A drone's camera gimbal, about 16 g, hangs from this plate, which floats on four soft dampers above the hull's floor. Datum: x left, y rearward from the craft's middle, z 0 on the plate's underside, mm.
- Dampers at (±18, −61) and (±18, −47). Each has a neck 3 across and 1.3 long, and a head 4.2 across that is pulled through from below.
- Yaw motor, 12 across, against the underside at (0, −56); two M1.6 screws from above at x ±3.5.
- Below the motor an arm turns with it. Its flanks stand 6.75 to each side of the yaw axis, from z −6 to −7.3, and from 5.3 behind the axis rearward they reach down to z −13.9. It must swing 30° freely each way and be stopped at about 34°.
- The hull's floor lies at z −3.7 and is open round the motor and below the stops.
- A circuit board lies on z 3.7, with 1.4 mm screws at (±13, −57.5).
- Crashes load the stops. 60,000 a year.

The damper's neck fixes the thickness at 1.3 mm. That is thin for a piece that takes knocks, so I choose PC-ABS, which is tougher than plain ABS, and mould it.

The plate spans the four dampers with 1.2 mm of plastic round each hole, which makes it 41.4 x 19.4 mm. Between the dampers it is cut back to a band just wider than the motor, to save mass. The damper holes have a 45° lead-in on the underside, where the heads enter.

The yaw stops are two pins that hang at (±10, −55.4), down to z −7.5, so they overlap the upper 1.5 mm of the turning arm's flank, which they meet 6 mm behind the yaw axis. They are 2.4 mm across at the tip and slightly thicker at the root, where a knock bends them most. If they met the plate in a sharp corner, a crash could start a crack there, so each pin's root has a radius of 0.6 mm; the motor and the hull leave room for it. At this place the flank meets the pin at 34°.

Two bosses 3.4 mm across lift the board to z 3.7. Their pilot holes run right through, which gives the short screws all the thread there is.

The model, in CadQuery:

```python
"""Damper plate."""

from math import acos, cos, degrees, radians, sin, tan
import cadquery as cq

SIDES = (1, -1)  # left, right
DRAFT = 1.0
FINE_DRAFT = 0.6
FAR = 120  # reach of cuts that run right through
SMALL_PILOT, SMALL_BOSS = 1.1, 3.2
M16_CLEAR = 1.8
GIMBAL_Y, GIMBAL_Z, YAW_Y = -62.3, 22.3, 6.3
PLATE_T = 1.3
DRIVE_D = 12
DRIVE_L = 6
DRIVE_HOLES = 3.5
YAW_Z = 19.2
SWAY_RANGE = 30
OVERTRAVEL = 4
YAW_PIN_D = 2.4
YAW_PIN_R = 10
YAW_PIN_Z = 40
ROOT_R = 0.6  # round the roots of the stop pins
DAMPERS = [(18, -61), (18, -47)]
DAMPER_NECK = 3
DAMPER_HEAD = 4.2
GIMBAL_BOARD_Y = -52
GIMBAL_BOARD_Z = 51.2
GIMBAL_BOARD_HOLES = [(13, -5.5), (-13, -5.5)]
PLATE_Z = GIMBAL_Z + YAW_Z + DRIVE_L


def both(points):
    """Points of the left side, and their twins on the right."""
    return [(side * x, y) for x, y in points for side in SIDES]


def widened(size, height, draft=FINE_DRAFT):
    """The size at its root of what is size across at its tip."""
    return size + 2 * abs(height) * tan(radians(draft))


def polar(radius, angle):
    return radius * cos(radians(angle)), radius * sin(radians(angle))


def yaw_pin():
    """Where the left stop pin stands from the yaw axis: the yaw arm's flank meets it."""
    flank = DRIVE_D / 2 + 0.75 + YAW_PIN_D / 2
    return polar(YAW_PIN_R, degrees(acos(flank / YAW_PIN_R)) - SWAY_RANGE - OVERTRAVEL)


def gimbal_board_holes():
    return [(x, GIMBAL_BOARD_Y + y) for x, y in GIMBAL_BOARD_HOLES]


def make_damper_plate():
    """Built in the craft's plan, with its underside on z = 0. Two pins hang through the hull and end the yaw"""
    (x, front), (_, rear) = DAMPERS
    yaw_y, top, rim = GIMBAL_Y + YAW_Y, GIMBAL_BOARD_Z - PLATE_Z, DAMPER_HEAD / 2 + 0.6

    outline = cq.Sketch().rect(2 * (x + rim), rear - front + 2 * rim).vertices().fillet(rim - 0.1)
    plate = (
        cq.Workplane("XY", origin=(0, (front + rear) / 2, 0))
        .placeSketch(outline)
        .extrude(PLATE_T, taper=DRAFT)
    )
    notch_y = DRIVE_D / 2 + 0.5 + FAR / 2
    notches = (
        cq.Workplane("XY", origin=(0, yaw_y, -1))
        .pushPoints([(0, -notch_y), (0, notch_y)])
        .rect(2 * (x - rim), FAR)
        .extrude(4)
        .edges("|Z")
        .fillet(3)
    )
    bosses = (
        cq.Workplane("XY", origin=(0, 0, PLATE_T))
        .pushPoints(gimbal_board_holes())
        .circle((SMALL_BOSS + 0.2) / 2)
        .extrude(top - PLATE_T, taper=DRAFT)
    )
    # "YX" looks down from the underside; its points are (y, x)
    root = widened(YAW_PIN_D, PLATE_Z - YAW_PIN_Z) / 2
    pins = (
        cq.Workplane("YX", origin=(0, yaw_y, 0))
        .pushPoints([(py, px) for px, py in both([yaw_pin()])])
        .circle(root)
        .extrude(PLATE_Z - YAW_PIN_Z, taper=FINE_DRAFT)
    )
    plate = plate.cut(notches).union(bosses).union(pins)

    # Round the pins' roots, where a crash bends them most
    plate = (
        plate.edges("%CIRCLE")
        .filter(lambda edge: abs(edge.Center().z) < 0.01 and abs(edge.radius() - root) < 0.01)
        .fillet(ROOT_R)
    )

    # Damper holes, with a lead-in on the side from which the head is pulled through
    plate = (
        plate.copyWorkplane(cq.Workplane("YX"))
        .pushPoints([(py, px) for px, py in both(DAMPERS)])
        .cskHole(DAMPER_NECK, DAMPER_NECK + 0.6, 90)
    )
    plate = (
        plate.copyWorkplane(cq.Workplane("XY", origin=(0, yaw_y, top)))
        .pushPoints(both([(DRIVE_HOLES, 0)]))
        .hole(M16_CLEAR)
    )
    # The holes for self-tapping screws, with their lead-in
    return (
        plate.copyWorkplane(cq.Workplane("XY", origin=(0, 0, top)))
        .pushPoints(gimbal_board_holes())
        .cskHole(SMALL_PILOT, SMALL_PILOT + 0.5, 2 * 42)
    )


result = make_damper_plate()
```
